Round each end of a vehicle's cabinet, a 2 mm acrylic light band, 17 mm high, stands edge to edge on a 2 mm steel skirt, and something behind the joint has to keep the two flush and give the band a face to be bonded to. Taking the skirt's top edge as datum, the common inner face is 596 mm across with corners of 73 mm radius; an LED strip on the band's back starts 4 mm above the edge, the skirt's back is free for 30 mm below it, and on both long sides an upright leg lies against the same face from 10 mm past the corner's end. The cabinet stands in dry halls, the band carries only itself, and 200 are needed a year.

A strip that follows the inner face all the way round does both jobs. It is 2 mm DC01, laser-cut flat and rolled to the corners, so its outside matches the skirt's 73 mm radius; steel lets it be welded to the skirt.

The height is 15.5 mm. Twelve lie behind the skirt, enough for the welds, and 3.5 stand above the edge as the bonding face. More would run into the LED strip, which starts at 4 mm.

The ends run 7 mm past the corners along the long sides. That carries the band round the whole bend and stops 3 mm short of the upright legs.

The model, in CadQuery:

```python
"""End ledge. z = 0 is the floor; the skirt's top edge, the brief's datum, lies at z = 311."""

import cadquery as cq

HALF_L, HALF_W, CORNER_R = 550, 300, 75
SKIRT_TOP = 311
SKIRT_T = 2
BRACKET_T = 2
INNER_L, INNER_W, INNER_R = HALF_L - SKIRT_T, HALF_W - SKIRT_T, CORNER_R - SKIRT_T
LEDGE_Z = (SKIRT_TOP - 12, SKIRT_TOP + 3.5)
CHASSIS_X = 470


def end_block(x, y, r):
    """A block from the chassis out to x, y to either side, with its two outer corners rounded."""
    start = CHASSIS_X - 2
    return (
        cq.Workplane("XY", origin=(start, 0, LEDGE_Z[0]))
        .box(x - start, 2 * y, LEDGE_Z[1] - LEDGE_Z[0], centered=(False, True, False))
        .edges("|Z and >X")
        .fillet(r)
    )


x, y, r = (size - BRACKET_T for size in (INNER_L, INNER_W, INNER_R))
result = end_block(INNER_L, INNER_W, INNER_R).cut(end_block(x, y, r))
```
